The folding arm of a spray drone turns on an M5 screw through two glass-filled nylon lugs, and each lug needs a bearing for it. From the joint's mid-plane each lug reaches from 21.05 to 26.5 mm, with an 8 mm hole. The arm's knuckle between them ends at 19.75 mm. Above it sits a disc spring, 5.2 mm in the eye, which must be held at 0.9 mm height to give 700 N; below, the knuckle has a ring with a 10.6 mm bore that the bearing may enter. At peak thrust up to 1,500 N act sideways on each lug. It is worked by hand, outdoors and wet; 48,000 a year.

Bare, the screw would press on the nylon with 1,500 / (5 x 5.45) = 55 MPa. A brass bush 8 mm across spreads that to about 34 MPa and gives the screw a hard bore of 5.1 mm. Length sets the spring: from the lug's outer face at 26.5 the bush reaches in 5.85 mm, to 20.65, exactly 0.9 mm above the knuckle. The same bush serves below, where its end stands inside the knuckle's ring. A flange 12 mm wide and 1 mm thick stops it at that depth and carries the screw's head or nut. The seat is 0.08 mm oversize and knurled, because nylon swells and creeps and a plain press fit would loosen; a 0.4 mm bevel leads it in. Free-cutting C360 comes off the bar lathe in one chucking.

CAD program (CadQuery, mm):

```python
"""Pivot bush. Its seat is knurled, since the nylon lug swells and creeps. Pressed home, the upper one loads the disc spring.
The lug's outer face is z = 0, and the joint's mid-plane lies at z = -26.5."""

import cadquery as cq

LUG_OUT = 26.5
KNUCKLE_TOP = 19.75
DISC_FITTED = 0.9
PIVOT_D, BUSH_D, BUSH_FLANGE_D, BUSH_FLANGE_T, BUSH_PRESS = 5, 8, 12, 1, 0.08

BUSH_L, BUSH_BORE = LUG_OUT - KNUCKLE_TOP - DISC_FITTED, PIVOT_D + 0.1

r = (BUSH_D + BUSH_PRESS) / 2
bush = (
    cq.Workplane("XZ")
    .polyline([(BUSH_BORE / 2, BUSH_FLANGE_T), (BUSH_FLANGE_D / 2, BUSH_FLANGE_T), (BUSH_FLANGE_D / 2, 0), (r, 0),
               (r, 0.4 - BUSH_L), (r - 0.4, -BUSH_L), (BUSH_BORE / 2, -BUSH_L)])
    .close()
    .revolve(360, (0, 0, 0), (0, 1, 0))
)

result = bush
```
